A small gear motor hangs under a wooden base on a folded bracket and drives a toothed belt upward. This part sets the motor's height, so that the belt runs without slack but isn't stretched. The height must be adjustable in steps of 0.4 mm or less, over at least 1 mm. It lies between the wood and the bracket's top, which is 30 wide and runs from y 0.3 to y 22.3, y 0 being the product's middle plane. The first 2 mm are the round of the bracket's bend, and the rest is flat. Four 2.2 mm screws pass through at x ±11, y 5.7 and y 16. It only carries their clamping force, indoors. We need about 1,000 a year.

Fine steps under a clamped bracket call for loose leaves that can be stacked. I cut them from 0.3 mm stainless sheet: each one moves the motor 0.3 mm, and four give 1.2 mm. Hard plastic sheet, such as polyester, would keep the belt tight too: some 200 N from a screw on 25 mm² is 8 MPa, and at a long-term modulus of 2,000 MPa that squeezes four leaves by only 0.005 mm. I chose stainless because the product's flat rods are made from stainless sheet as well, so one laser shop can cut both.

The leaf is 30 x 20 mm, so it supports nearly the whole bracket and doesn't show past its sides. Four closed holes of 2.6 clear the 2.2 screws. Open slots would let a leaf slide in without taking the screws out, but also let it creep out if one loosened. The corners are rounded to 2 mm for the fingers. A laser cuts the outline and holes in one go, with no tool to pay for.

The part in CadQuery (millimetres):

```python
"""Motor shim."""

import cadquery as cq

MOTOR_BOSS = 4
MOUNT_W = 30
MOUNT_L = 21
MOUNT_SCREW_X = 11
MOUNT_SCREW_Y = (5.7, 16)
SHIM_T = 0.3
MOUNT_HOLES = (2.6, 1.8, MOTOR_BOSS + 0.3)  # the bracket's holes, for the wood screws, the motor's screws and its boss; the shim has only the first


def mount_holes():
    return [(k * MOUNT_SCREW_X, y) for y in MOUNT_SCREW_Y for k in (-1, 1)]


shim = (
    cq.Workplane("XY")
    .center(0, sum(MOUNT_SCREW_Y) / 2)
    .rect(MOUNT_W, MOUNT_L - 1)
    .extrude(SHIM_T)
    .edges("|Z")
    .fillet(2)
    .cut(
        cq.Workplane("XY")
        .pushPoints(mount_holes())
        .circle(MOUNT_HOLES[0] / 2)
        .extrude(SHIM_T)
    )
)

result = shim
```
